Four of these short axles on each truck, 400 a year, carry the rollers that guide a fork carriage in its mast, and each takes about 6 kN across its axis. Measured outward from the face of a 15.9 mm steel side plate, which has a 35.2 mm hole for it, the roller's inner ring (35 mm bore, 55 mm outside, 26 mm wide) runs from 7 to 33 mm, while its outer ring rolls in the mast and must touch nothing else. A shim and a 44 mm thrust pad lie on the ring's outer side, held by one central M8 screw that also has to keep the roller in place.

At the plate's face the roller's force bends the stub with 6 kN × 20 mm = 120 N m. On 35 mm of steel that is 29 MPa, so plain S355 is enough, and it can be welded to the side plate.

Everything is round, so it is turned from bar. The inner end is 11 mm long in a 15.9 mm plate; the 5 mm left behind it hold the weld, which then does not stand out. A collar, 46 mm across and 7 mm thick, sets the roller's distance. It is smaller than the 55 mm inner ring, so the outer ring turns free.

The bearing seat is turned to g6, so the roller slides on by hand. It ends 0.5 mm short of the ring's face. The M8 screw therefore clamps pad, shim and inner ring against the collar, and not against the stub. Its thread is 15 mm deep and stops outside the most stressed section.

The model, in FreeCAD:

```python
"""Roller stub."""

import FreeCAD as App
import Part
from FreeCAD import Vector

PITCH = {3: 0.5, 4: 0.7, 5: 0.8, 6: 1, 8: 1.25, 10: 1.5, 12: 1.75, 16: 2, 24: 3}  # ISO 261 coarse
LEAD = 0.8  # lead-in chamfer of seats and spigots
DOWN = Vector(0, 0, -1)
ROLLER = (35, 90.5, 26)
ROLLER_Y = 284
CARRIAGE_Y = 277


def turned(profile):
    """Revolves a half section of (radius, z) about Z."""
    points = [Vector(r, 0, z) for r, z in profile]
    half = Part.Face(Part.makePolygon(points + points[:1]))
    return half.revolve(Vector(0, 0, 0), Vector(0, 0, 1), 360)


def thread(at, along, m, depth):
    """A blind tapped hole, drawn at the thread's major diameter."""
    pitch = PITCH[m]
    d = round(m - pitch + 0.001, 1)
    drill_depth = depth + 3 * pitch
    mouth = at - along * 2
    tap = Part.makeCylinder(m / 2, depth + 2, mouth, along)
    drill = Part.makeCylinder(d / 2, drill_depth + 2, mouth, along)
    tip = Part.makeCone(d / 2, 0, 0.3 * d, at + along * drill_depth, along)
    return tap.multiFuse([drill, tip])


STUB_R, STUB_COLLAR = ROLLER[0] / 2 - 0.008, ROLLER_Y - CARRIAGE_Y  # g6
STUB_END = STUB_COLLAR + ROLLER[2] - 0.5
STUB = [
    (0, -11),
    (STUB_R - LEAD, -11),
    (STUB_R, -11 + LEAD),
    (STUB_R, 0),
    (23, 0),
    (23, STUB_COLLAR),
    (STUB_R, STUB_COLLAR),
    (STUB_R, STUB_END - LEAD),
    (STUB_R - LEAD, STUB_END),
    (0, STUB_END),
]

part = turned(STUB)
part = part.cut(thread(Vector(0, 0, STUB_END), DOWN, 8, 15))

result = part.removeSplitter()
Part.show(result)
```
